Electronics sit in a round aluminium pod under a drone's motor, and strong water jets hit it from all sides. The seal between pod and lid is wanted.

Datum: pod axis; the pod's sealing ledge is z 0.

1. Inside the ledge is an 83 mm pocket. Four lobes of 4.5 mm radius reach into it round the lid's screws. The corners where they meet the pocket's wall have a 5.2 mm radius.
2. The M4 screws come up from outside through 4.5 mm holes, on a 40.5 mm radius at 45° to the main axes. Water can follow them.
3. The lid stands metal to metal on a foot ring, 86 mm inside diameter and 1.15 mm high. Its underside is flat from there in to 71 mm diameter.
4. The seal may overhang the pocket by 1 mm.
5. The lid comes off for service.

1,200 a year.

Water can climb the screw holes, so the sealing line has to pass inside the screws. The gasket is a narrow ring that bends inward round each of the four. The screw openings are slots that run out through its outer edge, so a wet screw is outside the seal. About 2.9 mm of rubber remains on the inner side of each.

The metal foot sets the gap at 1.15 mm. A 1.5 mm sheet is then squeezed by 0.35 mm, or 23 %, however hard the screws are tightened.

The outside is 85.8 mm, just free in the foot ring, which also centres it. Between the screws the band is 2 mm wide, of which 1.4 mm lies on the ledge and 0.6 mm overhangs the pocket.

EPDM stands water and weather. The flat outline is laser cut from sheet, with no tool to pay for.

The model, in CadQuery:

```python
"""Motor gasket."""

import math
import cadquery as cq

CLEAR = {3: 3.4, 4: 4.5, 5: 5.5}
POD_POCKET = 83
FOOT_BORE = 86
MOTOR_GASKET_T = 1.5
POD_SCREW_R = 40.5
POD_LOBE = 4.5
CORNER_R = {6: 3.2, 10: 5.2, 14: 7.2}  # inside corners, by the end mill that leaves them


def polar(r, angle):
    return r * math.cos(math.radians(angle)), r * math.sin(math.radians(angle))


POD_SCREWS = [polar(POD_SCREW_R, a) for a in (45, 135, 225, 315)]


def pod_pocket(depth, grow=0):
    radius = POD_POCKET / 2 + grow

    def is_corner(edge):
        c = edge.Center()
        return abs(math.hypot(c.x, c.y) - radius) < 0.01 and abs(c.y) > 1

    return (
        cq.Workplane("XY")
        .circle(radius)
        .extrude(depth)
        .pushPoints(POD_SCREWS)
        .circle(POD_LOBE - grow)
        .cutBlind(depth)
        .edges("|Z")
        .filter(is_corner)
        .fillet(CORNER_R[10] + grow)
    )


gasket = (
    cq.Workplane("XY")
    .circle(FOOT_BORE / 2 - 0.1)
    .extrude(MOTOR_GASKET_T)
    .cut(pod_pocket(MOTOR_GASKET_T, -0.6))
)

# the screws stay outside the seal
slots = (
    cq.Workplane("XY")
    .polarArray(POD_SCREW_R + 2, 45, 360, len(POD_SCREWS))
    .slot2D(4 + CLEAR[4], CLEAR[4])
    .extrude(MOTOR_GASKET_T)
)

result = gasket.cut(slots)
```
